The outer end wall of a cage holds one bearing of a roll joint, and the turning tube comes out through it.

Datum: roll axis; Y sideways, Z up.
- Tube: 25 mm across where it passes.
- Bearing housing on the inner face: M3 threads at 25 mm radius, at 60°, 180° and 300°; 3 mm dowels at the same radius, at 120° and 240°.
- Floor: underside at Z -60, with a tenon 30 mm wide and 6 mm thick.
- Corner angle: M3 threads at Y ±20, Z -44.
- Two 12 mm rails end on the inner face at Y ±34, Z 22, with M4 threads.
- M3 screws are 10 mm long and need about 3 mm of thread.
- Bearing load: 175 N upward.
- Dry hall; four a year.

The dowels fix the bearing's place, so the wall only needs well-placed holes. It is laser-cut from plywood, and the small holes are drilled. At 6 mm thick, a 10 mm screw with its washer has 3.2 mm left for the thread.

The wall is 80 mm wide and 88 mm high, just enough to cover the rails' ends. Its upper corners have the rails' own 6 mm radius. A 28 mm hole leaves 1.5 mm all round the turning tube.

The dowel holes are 2.9 mm for a press fit. Both dowels stand 12.5 mm to the same side of the roll axis, and 43.3 mm apart in height. If they take the whole load, each bears 175 / 2 = 88 N upward and 175 x 12.5 / 43.3 = 51 N sideways, together 101 N. Over about 5 mm of depth the wood sees 101 / (3 x 5) = 6.7 MPa, which it bears. The screw holes are 3.4 and 4.5 mm, loose enough not to fight the dowels.

At the foot, a 30.15 mm notch drops over the tenon and sets side and height. The finish is paint.

The part in build123d (millimetres):

```python
"""Mouth plate."""

from functools import cache
from math import cos, radians, sin
from build123d import *

M3_CLEAR = 3.4
M4_CLEAR = 4.5
CAGE_W = 80
CAGE_H = 88
PLY = 6
AXIS_H = 60
RAIL_D = 12
RAIL_Y, RAIL_H = (CAGE_W - RAIL_D) / 2, CAGE_H - RAIL_D / 2
ANGLE_HOLE = 10
ANGLE_WALL_Y = 20
TENON_W, TENON_PLAY = 30, 0.15
FLANGE_R = 25
FLANGE_ANGLES, DOWEL_ANGLES = (60, 180, 300), (120, 240)
DOWEL_PLY_HOLE = 2.9
BARREL_D = 28


def polar(r, angle):
    return r * cos(radians(angle)), r * sin(radians(angle))


DOWELS = [polar(FLANGE_R, a) for a in DOWEL_ANGLES]


def end_plate_sketch():
    """The wall without its tube hole, seen from outside. The origin is on the roll axis; X is the brief's Y, and Y its Z."""
    with BuildSketch() as plate:
        with Locations((0, CAGE_H / 2 - AXIS_H)):
            Rectangle(CAGE_W, CAGE_H)
        fillet(plate.vertices().group_by(Axis.Y)[-1], RAIL_D / 2)
        with Locations((RAIL_Y, RAIL_H - AXIS_H), (-RAIL_Y, RAIL_H - AXIS_H)):
            Circle(M4_CLEAR / 2, mode=Mode.SUBTRACT)
        with Locations(*[(y, PLY + ANGLE_HOLE - AXIS_H) for y in (ANGLE_WALL_Y, -ANGLE_WALL_Y)], *[polar(FLANGE_R, a) for a in FLANGE_ANGLES]):
            Circle(M3_CLEAR / 2, mode=Mode.SUBTRACT)
        with Locations(*DOWELS):
            Circle(DOWEL_PLY_HOLE / 2, mode=Mode.SUBTRACT)
        with Locations((0, -AXIS_H)):
            Rectangle(TENON_W + TENON_PLAY, 2 * PLY, mode=Mode.SUBTRACT)
    return plate.sketch


@cache
def make_mouth_plate():
    with BuildPart() as plate:
        extrude(end_plate_sketch(), amount=PLY)
        Hole(BARREL_D / 2)
    return plate.part


result = make_mouth_plate()
```
